Bottom half of the case of a push-along treat toy; 30,000 a year. Datum: ground at the centre, x along the wheel axle, y to the tail, z up.

- Upper shell: meets it at z = 26 on a whale outline 197 × 210 mm. Its 7 mm posts end at z = 30.2, x and y = ±45, and take 2.9 × 13 screws from below.
- Crank: 4 mm wire at z = 24, borne at x = ±39. Bearing caps sit at z = 26, with screws at y = ±8.5.
- Wheels: 48 × 29 mm, at x = ±60.
- Rollers: 22 × 14.5 mm on fixed 2.5 × 24 pins at y = ±65, z = 11.7. Their hoods sit at z = 20.45, with screws at x = ±16.5.
- Plunger: 3.8 mm legs slide at (7, −14.5) and (−7, 14.5), inside 9.8 mm springs of 8.6 mm bore. It must land at z = 34.7.

A hand may press the toy down with 250 N. Water that gets in must run out.

Nearly everything here stands upright on a floor, so one ABS moulding drawn along z can carry it all. The floor lies 6 mm above the ground and is 2.5 mm thick.

The crank lies in open saddles, two 1.5 mm ribs on each side with 0.3 mm clearance, so it drops in with its wheels already fitted. Ribs 15 mm high run from the saddles through the screw towers to the outer wall and spread the hand's load. Screw wells 22 mm deep let short screws reach the posts.

The spring guides are tubes 7 mm across at the top, bored 4.3 mm for the legs. They end at z = 34.7 and so form the plunger's lower stop.

Wheel windows of 31 × 41 mm leave 1 mm beside each tyre. Gaps in the cross ribs and roller rims drain water to the roller windows. They don't reach four pockets: over a closed floor, the gap between the two ribs of each saddle, 13 mm deep, and the bore of each spring guide, 26 mm deep, would each hold about 0.3 ml. So each saddle gap has a slot of 2 × 8 mm through the floor, and each guide's bore runs on through the floor, where it is still 3.7 mm wide. A 1.6 mm tongue locates the upper shell.

The model, in CadQuery:

```python
"""Lower shell."""

import math
import cadquery as cq

FLOOR_Z = 6
SEAM_Z = 26
WALL = 2.5  # lower shell and seam
DECK_Z = FLOOR_Z + WALL
DRAFT = 1
RIB_DRAFT = 0.6
LEAD_IN = 0.4
ROOT_R = 0.8  # inside corners of the mouldings
FLOOR_R = 78
BODY_R = 84
STATIONS = {  # round the right half: bearing from the nose, radius of the flat floor, x and y of the seam
    "nose": [(0, FLOOR_R, 0, -100.3), (7, FLOOR_R, 12, -98.8), (15.5, FLOOR_R, 25.5, -93.3), (26, FLOOR_R, 40, -82.7),
             (36, FLOOR_R, 51.5, -70.6), (48.5, FLOOR_R, 63.5, -55.7), (60.5, FLOOR_R, 73.2, -40.8)],
    "flipper": [(69, FLOOR_R, 79.2, -30), (76.5, FLOOR_R, 85.3, -21), (86, FLOOR_R, 93, -7.4), (93, FLOOR_R, 97.2, 4),
                (98.5, FLOOR_R, 98.3, 13.5), (103.5, FLOOR_R, 95.8, 22.8), (108.5, FLOOR_R, 88.4, 29.5),
                (114, FLOOR_R, 80, 34.8), (120.5, FLOOR_R, 72.8, 42.3), (133.5, FLOOR_R, 61, 57.5)],
    "tail": [(147, FLOOR_R, 47, 69.5), (156, FLOOR_R, 38.6, 75.8), (161, 78.8, 36.5, 82), (164.2, 81.6, 38.2, 90.6),
             (166.3, 85, 38.9, 98), (168.5, 87.2, 35.4, 105.3), (170.6, 88, 29, 108.6), (172.6, 88, 22, 109.6),
             (175.2, 87.6, 13.2, 107.7), (178, 87.4, 5.6, 102.8), (180, 87.3, 0, 100.2)],
}
BELLY = [  # floor to seam: z, how far the plain side has run out, and the share reached by nose, flipper and tail
    (FLOOR_Z, 0, 0, 0, 0), (6.4, 1.1, 0, 0, 0.14), (8.3, 2.6, 0.07, 0, 0.45), (12.3, 3.7, 0.35, 0, 0.77),
    (16.5, 4.8, 0.68, 0.42, 0.94), (21, 5.7, 0.99, 0.99, 0.99), (SEAM_Z, BODY_R - FLOOR_R, 1, 1, 1)]
TONGUE_H = 1.6
TONGUE_INSET = 1.35
GATE_RING_D, GATE_PAD_D, GATE_RING_DEPTH = 7.2, 6, 0.3
PILOT_D, CLEAR_D = 2.3, 3.3
SCREW_PITCH = 90
SCREW_WELL_D, SCREW_WELL_DRAFT, MOUTH_R = 8, 2, 0.6
SCREW_SEAT_Z = 28
SEAT_T = 2.2  # plastic under each screw head
TOWER_D, SOCKET_D, SOCKET_H = 12.4, 7.4, 2
POST_Z = SCREW_SEAT_Z + SEAT_T
BOSS_D = 6.2
RIB_T, BEARER_H, CROSS_RIB_H = 1.5, 15, 19
DRAIN_W = 2.5  # gaps through which water on the deck runs to the roller windows
SADDLE_DRAIN = (2, 8)  # slot through the floor between the two ribs of each saddle
WHEEL_D, TYRE_W, TRACK = 48, 29, 120
WHEEL_WINDOW, WINDOW_R, WINDOW_EDGE_R = (31, 41), 2, 0.4
AXLE_Z = WHEEL_D / 2
WHEEL_X = (TRACK - TYRE_W) / 2  # inboard face of a tyre
WIRE_D = 4
SADDLE_X, SADDLE_D = 39, WIRE_D + 0.3
CAP_PITCH = 17
CAP_CUP_H = 2
ROLLER_D = 22
ROLLER_Y = 65
ROLLER_WINDOW = (16.5, 23.5)
ROLLER_LIFT = 0.7  # the drive wheels always carry weight
ROLLER_Z = ROLLER_D / 2 + ROLLER_LIFT
PIN_D, PIN_PLAY = 2.5, 0.2
ROLLER_PIN_L, PIN_SEAT_W = 24, 5.2
HOOD_Z = ROLLER_Z + 0.45  # the top of the pin lies in a round seat of the hood
HOOD_T = 1.6
HOOD_PITCH = 33
HOOD_CUP_H = 8.3
PIVOT_Z = AXLE_Z + 20.5  # the pivot in the plunger, at rest
HEEL_RISE = 2.8
TRAVEL = 9.6  # of the plunger, until it lands on the guide tubes; the crank draws it down by 8.3
ARM_T = 2
ARM_UNDER = HEEL_RISE - ARM_T
LEG_X = 7
LEG_Y = 14.5
SPIGOT_H = 1
TUBE_D, TUBE_BORE_D = 7, 4.3
TUBE_Z = PIVOT_Z + ARM_UNDER - SPIGOT_H - TRAVEL
CASE_SCREWS = [(sx * SCREW_PITCH / 2, sy * SCREW_PITCH / 2) for sy in (-1, 1) for sx in (-1, 1)]
CAP_SCREWS = [(sx * SADDLE_X, sy * CAP_PITCH / 2) for sx in (-1, 1) for sy in (-1, 1)]
HOOD_SCREWS = [(sx * HOOD_PITCH / 2, sy * ROLLER_Y) for sy in (-1, 1) for sx in (-1, 1)]
ROLLERS = [(0, -ROLLER_Y), (0, ROLLER_Y)]
LEGS = [(LEG_X, -LEG_Y), (-LEG_X, LEG_Y)]
ROWS = [(kind, *row) for kind, rows in enumerate(STATIONS.values()) for row in rows]
BEARINGS = [row[1] for row in ROWS]
UP = cq.Vector(0, 0, 1)


def tan(degrees):
    return math.tan(math.radians(degrees))


def polar(radius, degrees):
    return cq.Vector(radius * math.cos(math.radians(degrees)), radius * math.sin(math.radians(degrees)), 0)


def level(z):
    return cq.Workplane("XY", origin=(0, 0, z))


def at(spots, shape):
    """Copies of a shape, moved from the origin to each of the spots."""
    return cq.Compound.makeCompound([shape.moved(cq.Location(cq.Vector(x, y, 0))) for x, y in spots])


def circles(part, z, *diameters):
    """The round edges of a part that lie at height z and have one of the given diameters."""
    return part.edges("%CIRCLE").filter(
        lambda edge: abs(edge.Center().z - z) < 0.01 and any(abs(2 * edge.radius() - d) < 0.02 for d in diameters))


def lead_in(d, z, size=LEAD_IN):
    """The cone that chamfers a hole of diameter d whose mouth is at z and which runs down."""
    return cq.Solid.makeCone(d / 2 + size, d / 2 - size, 2 * size, UP * z, UP * -1)


def bore(d, z, depth):
    """A drafted round hole of diameter d at its mouth, which runs down from z."""
    return cq.Solid.makeCone(d / 2, d / 2 - depth * tan(RIB_DRAFT), depth, UP * z, UP * -1)


def window(width, length, radius, z, depth, draft):
    """A drafted opening with round corners, which runs down from z."""
    outline = cq.Sketch().rect(width, length).vertices().fillet(radius)
    block = cq.Workplane("XY").placeSketch(outline).extrude(depth, taper=draft)
    return block.rotate((0, 0, 0), (1, 0, 0), 180).translate((0, 0, z)).val()


def fair(cage, t):
    """The point at t, 0 to 1, of the fair curve (a cubic B-spline) that a row of control points holds."""
    spans = len(cage) - 3
    knots = [0] * 3 + [k / spans for k in range(spans + 1)] + [1] * 3
    first = min(int(t * spans), spans - 1)
    points = cage[first:first + 4]
    for step in (1, 2, 3):
        lows, highs = knots[first + step:first + 4], knots[first + 4:]
        points = [a + (b - a) * ((t - low) / (high - low)) for a, b, low, high in zip(points, points[1:], lows, highs)]
    return points[0]


def headings(points):
    """The way in which a waterline runs at each station."""
    ways = [cq.Vector(points[1].x / BEARINGS[1], 0, 0)]
    for k in range(1, len(points) - 1):
        a, b = BEARINGS[k] - BEARINGS[k - 1], BEARINGS[k + 1] - BEARINGS[k]
        way = (points[k] - points[k - 1]) * (b / a) + (points[k + 1] - points[k]) * (a / b)
        ways.append(way * (1 / (a + b)))
    return ways + [cq.Vector(-points[-2].x / (BEARINGS[-1] - BEARINGS[-2]), 0, 0)]


def waterline(points):
    """The closed line through the stations of the right half and their mirror images."""
    ways = headings(points)
    right = cq.Edge.makeSpline(points, [ways[0], ways[-1]], parameters=BEARINGS, scale=False)
    return cq.Wire.assembleEdges([right, right.mirror("YZ")])


def seam(inset, z):
    points = [cq.Vector(x, y, z) for *_, x, y in ROWS]
    return [p - way.cross(UP).normalized() * inset for p, way in zip(points, headings(points))]


def set_in(levels, walls):
    """The levels between the first and the last, each moved inward by its wall."""
    inner = []
    for below, here, above, wall in zip(levels, levels[1:], levels[2:], walls[1:]):
        normals = [(way.cross(p - a).normalized(), way.cross(b - p).normalized())
                   for a, p, b, way in zip(below, here, above, headings(here))]
        inner.append([p - (m + n) * (wall / (1 + m.dot(n))) for p, (m, n) in zip(here, normals)])
    return inner


def skin(levels):
    count = 6 * (len(levels) - 3)
    return cq.Solid.makeLoft([waterline([fair(cage, k / count) for cage in zip(*levels)]) for k in range(count + 1)])


def belly(share=0):
    """The body below the seam; with a share of the wall (1: all of it), the room inside."""
    levels = [[] for _ in BELLY]
    for kind, bearing, floor_r, x, y in ROWS:
        foot = polar(floor_r, bearing - 90)
        run = cq.Vector(x, y, 0) - foot
        for points, (z, side, *shares) in zip(levels, BELLY):
            points.append(foot + run.normalized() * (side + (run.Length - BODY_R + FLOOR_R) * shares[kind]) + UP * z)
    if share:
        wall = share * WALL
        deck = [polar(floor_r - 0.7 * wall, bearing - 90) + UP * (FLOOR_Z + wall) for _, bearing, floor_r, *_ in ROWS]
        levels = [deck, *set_in(levels, [wall] * len(levels)), seam(wall, SEAM_Z + WALL)]
    return skin(levels)


def lip_joint(*steps):
    """A plug that follows the seam: each step is an inset and a height above the seam."""
    return cq.Solid.makeLoft([waterline(seam(inset, SEAM_Z + rise)) for inset, rise in steps], True)


def bearers():
    """The ribs that carry the load from the saddles through the screw towers to the wall."""
    places = []
    for x, y in CASE_SCREWS:
        boss = cq.Vector(math.copysign(SADDLE_X, x), math.copysign(CAP_PITCH / 2, y), 0)
        run = cq.Vector(x, y, 0) - boss
        places.append(cq.Location(cq.Vector(x, y, 0), UP, math.degrees(math.atan2(run.y, run.x))))
    ribs = level(FLOOR_Z).pushPoints(places).rect(2 * run.Length, RIB_T).extrude(WALL + BEARER_H, taper=RIB_DRAFT)
    return ribs.intersect(cq.Workplane(obj=belly(0.5)))


tower_top = POST_Z + SOCKET_H
boss_tops = ((CAP_SCREWS, AXLE_Z + CAP_CUP_H), (HOOD_SCREWS, HOOD_Z + HOOD_CUP_H))
slot_w = PIN_D + PIN_PLAY
saddles = [(-SADDLE_X, 0), (SADDLE_X, 0)]
shell = (
    cq.Workplane(obj=belly())
    .union(lip_joint((TONGUE_INSET, 0), (TONGUE_INSET + 0.15, TONGUE_H - LEAD_IN), (TONGUE_INSET + 0.45, TONGUE_H)))
    .cut(belly(1))
)

# Screw towers, and the bosses for caps and hoods
shell = shell.union(
    level(DECK_Z).pushPoints(CASE_SCREWS).circle(TOWER_D / 2).extrude(tower_top - DECK_Z, taper=SCREW_WELL_DRAFT))
feet = [BOSS_D + 2 * (top - DECK_Z) * tan(RIB_DRAFT) for _, top in boss_tops]
for (spots, top), foot_d in zip(boss_tops, feet):
    shell = shell.union(level(DECK_Z).pushPoints(spots).circle(foot_d / 2).extrude(top - DECK_Z, taper=RIB_DRAFT))
shell = circles(shell, DECK_Z, TOWER_D, *feet).fillet(ROOT_R)

# Saddles of the crank: two ribs between each pair of bosses
saddle_ribs = [(x + side * (BOSS_D - WALL) / 2, 0) for x, _ in saddles for side in (-1, 1)]
shell = shell.union(
    level(DECK_Z).pushPoints(saddle_ribs).rect(RIB_T, CAP_PITCH).extrude(AXLE_Z - DECK_Z, taper=RIB_DRAFT))
shell = shell.cut(
    cq.Solid.makeCylinder(SADDLE_D / 2, 2 * WHEEL_X, cq.Vector(-WHEEL_X, 0, AXLE_Z), cq.Vector(1, 0, 0)))

# Guide tubes for the plunger's legs; a spring stands round each. Their bores run through the floor, so that they drain
shell = shell.union(
    level(DECK_Z)
    .pushPoints(LEGS)
    .circle(TUBE_D / 2 + (TUBE_Z - DECK_Z) * tan(RIB_DRAFT))
    .extrude(TUBE_Z - DECK_Z, taper=RIB_DRAFT)
)
shell = circles(shell, TUBE_Z, TUBE_D).fillet(LEAD_IN)
shell = shell.cut(at(LEGS, bore(TUBE_BORE_D, TUBE_Z, TUBE_Z - FLOOR_Z)))
shell = shell.cut(at(LEGS, lead_in(TUBE_BORE_D, TUBE_Z)))

# Ribs along and across the floor, which carry saddles and rollers; a cross rib leaves a drain at each end
shell = shell.union(bearers())
shell = shell.union(
    level(DECK_Z)
    .pushPoints([(0, -SCREW_PITCH / 2), (0, SCREW_PITCH / 2)])
    .rect(SCREW_PITCH - TOWER_D - 2 * DRAIN_W, RIB_T)
    .extrude(CROSS_RIB_H, taper=RIB_DRAFT)
)

# Rims round the roller windows, with a drain on the inboard side and the slots for the pins
rim_outline = (
    cq.Sketch()
    .rect(ROLLER_WINDOW[0] + 2 * HOOD_T, ROLLER_WINDOW[1] + 2 * HOOD_T)
    .vertices()
    .fillet(WINDOW_R + HOOD_T)
    .reset()
    .push([(0, -ROLLER_Y / 2)])
    .rect(2 * DRAIN_W, ROLLER_Y, mode="s")
    .reset()
)
rim = level(DECK_Z).placeSketch(rim_outline).extrude(HOOD_Z - DECK_Z, taper=DRAFT).translate((0, ROLLER_Y, 0))
shell = shell.union(rim).union(rim.rotate((0, 0, 0), (0, 0, 1), 180))
shell = shell.union(
    level(DECK_Z).pushPoints(ROLLERS).rect(HOOD_PITCH - PILOT_D, PIN_SEAT_W).extrude(HOOD_Z - DECK_Z, taper=DRAFT))
pin_reach = ROLLER_PIN_L / 2 + PIN_PLAY
shell = shell.cut(
    cq.Workplane("YZ", origin=(-pin_reach, 0, 0))
    .pushPoints([(y, ROLLER_Z + PIN_D / 2) for _, y in ROLLERS])
    .slot2D(2 * PIN_D, slot_w, 90)
    .extrude(2 * pin_reach)
)

# Windows, with rounded edges; the lower mouths of the guides' bores are rounded with them
shell = shell.cut(
    level(FLOOR_Z)
    .pushPoints([(-TRACK / 2, 0), (TRACK / 2, 0)])
    .rect(*WHEEL_WINDOW)
    .extrude(2 * WALL)
    .edges("|Z")
    .fillet(WINDOW_R)
)
spread = (HOOD_Z - FLOOR_Z) * tan(DRAFT)
shell = shell.cut(at(ROLLERS, window(
    ROLLER_WINDOW[0] + 2 * spread, ROLLER_WINDOW[1] + 2 * spread, WINDOW_R + spread, HOOD_Z, HOOD_Z - FLOOR_Z, DRAFT)))
floor = shell.faces("<Z").val()
shell = shell.newObject([edge for wire in floor.innerWires() for edge in wire.Edges()]).fillet(WINDOW_EDGE_R)

# Drains of the saddles, each between its two ribs
shell = shell.cut(at(saddles, window(*SADDLE_DRAIN, ROOT_R, DECK_Z, DECK_Z - FLOOR_Z, RIB_DRAFT)))

# Screw wells with a rounded mouth; above each seat, the socket for a post of the upper shell
shell = shell.cut(
    level(FLOOR_Z)
    .pushPoints(CASE_SCREWS)
    .circle(SCREW_WELL_D / 2)
    .extrude(SCREW_SEAT_Z - FLOOR_Z, taper=SCREW_WELL_DRAFT)
)
shell = circles(shell, FLOOR_Z, SCREW_WELL_D).fillet(MOUTH_R)
shell = (
    shell.copyWorkplane(level(tower_top))
    .pushPoints(CASE_SCREWS)
    .cboreHole(CLEAR_D, SOCKET_D, SOCKET_H, SOCKET_H + SEAT_T)
)
shell = shell.cut(at(CASE_SCREWS, lead_in(SOCKET_D, tower_top)))

# Pilot holes, cored down to the floor
for spots, top in boss_tops:
    shell = shell.cut(at(spots, bore(PILOT_D, top, top - DECK_Z)))
    shell = shell.cut(at(spots, lead_in(PILOT_D, top)))

# Ring round the sprue
slope = GATE_RING_DEPTH / tan(65)
shell = shell.cut(
    cq.Workplane("XZ")
    .polyline([
        (GATE_PAD_D / 2, FLOOR_Z),
        (GATE_RING_D / 2, FLOOR_Z),
        (GATE_RING_D / 2 - slope, FLOOR_Z + GATE_RING_DEPTH),
        (GATE_PAD_D / 2 + slope, FLOOR_Z + GATE_RING_DEPTH),
    ])
    .close()
    .revolve(360, (0, 0, 0), (0, 1, 0))
)

result = shell
```
